- Stops solvent splashing out behind a washer's lid, to the right of the hinge.
- Datum: the hinge pin's axis and the tank's centre line. The hinge ends 120 mm to the right.
- Tank rim: its top is 3 mm below the axis, flat from 7 to 26 mm behind it and out to 298 mm right. The rounded edges end at 33 and 305 mm.
- Lid: opens 71 degrees. The floor of its sunk pan is 22.5 mm below the axis. Its low rear lip ends 14 mm below the axis and 4.5 mm behind it. The pan's side wall is at 272.5 mm right; from there a flange lies on the rim, ending level with the pin.
- Fixing points: two 4 mm fasteners, 18 mm behind the axis, 148 and 248 mm right, shared with a sheet under the rim.
- Nothing may touch the moving lid.
- 1,000 a year.

The lid's rear lip has to swing, so a gap is left behind it. A fixed cover over that gap is simpler than a seal. It is 1.5 mm stainless, 179 x 49 mm, lying on the rim from just beside the hinge outwards and reaching 20 mm in front of the pin. The lid's lip sweeps a radius of under 15 mm and stays beneath it.

The front edge is bent down to turn splashes back into the pan. The lip's depth is set by the lid: its lower corner is 21.5 mm from the pin, and the pan's floor passes at 22.5. A deeper lip would be hit as the lid opens.

The outer front corner is notched from 269 mm outwards, to clear the lid's side wall and flange, with a 6 mm radius inside the notch. The rear corners are rounded to 9 mm. Two 4.1 mm holes take blind rivets through the rim. One laser cut and one bend make it.

The model, in OpenSCAD:

```openscad
/*
Right strip.

The origin is on the floor under the tank's centre: X to the right, Y to the rear, Z up.
The hinge pin's axis lies along X at Y = 224, Z = 1030.
*/

$fn = 96;

TOP = 1027;
SHEET = 1.5;
BEND_R = 1.5;
RIVET_HOLE = 4.1;
LID_CORNER = 9;
RIVET_Y = 242;
STRIP_RIVETS = [148, 248];
STRIP_X = [122, 301];
STRIP_Y = [204, 253];
STRIP_LIP_Z = 1022;
STRIP_NOTCH = [269, 228];
NOTCH_R = 6;

OUTER_R = BEND_R + SHEET;
EPS = 0.1;

function arc(centre, r, from, to, steps = $fn / 4) =
    [for (i = [0 : steps])
        let (a = from + (to - from) * i / steps)
        centre + r * [cos(a), sin(a)]];

// The section of the bent sheet
module section() {
    bend = [STRIP_Y[0] + OUTER_R, TOP - BEND_R];
    polygon(concat(
        [[STRIP_Y[1] + EPS, TOP]],
        arc(bend, BEND_R, 90, 180),
        [[STRIP_Y[0] + SHEET, STRIP_LIP_Z], [STRIP_Y[0], STRIP_LIP_Z]],
        arc(bend, OUTER_R, 180, 90),
        [[STRIP_Y[1] + EPS, TOP + SHEET]]
    ));
}

module notch() {
    offset(r = NOTCH_R)
        translate(STRIP_NOTCH + [NOTCH_R, -NOTCH_R])
            mirror([0, 1])
                square([STRIP_X[1] - STRIP_NOTCH[0], STRIP_NOTCH[1] - STRIP_Y[0]]);
}

// The outline from above, with its rounded rear corners, notch and rivet holes
module outline() {
    difference() {
        hull() {
            translate([STRIP_X[0], STRIP_Y[0] - EPS])
                square([STRIP_X[1] - STRIP_X[0], STRIP_Y[1] - LID_CORNER - STRIP_Y[0] + EPS]);
            for (x = [STRIP_X[0] + LID_CORNER, STRIP_X[1] - LID_CORNER])
                translate([x, STRIP_Y[1] - LID_CORNER])
                    circle(r = LID_CORNER);
        }
        notch();
        for (x = STRIP_RIVETS)
            translate([x, RIVET_Y])
                circle(d = RIVET_HOLE);
    }
}

intersection() {
    translate([STRIP_X[0] - EPS, 0, 0])
        rotate([90, 0, 90])
            linear_extrude(STRIP_X[1] - STRIP_X[0] + 2 * EPS)
                section();
    translate([0, 0, STRIP_LIP_Z - EPS])
        linear_extrude(TOP + SHEET - STRIP_LIP_Z + 2 * EPS)
            outline();
}
```
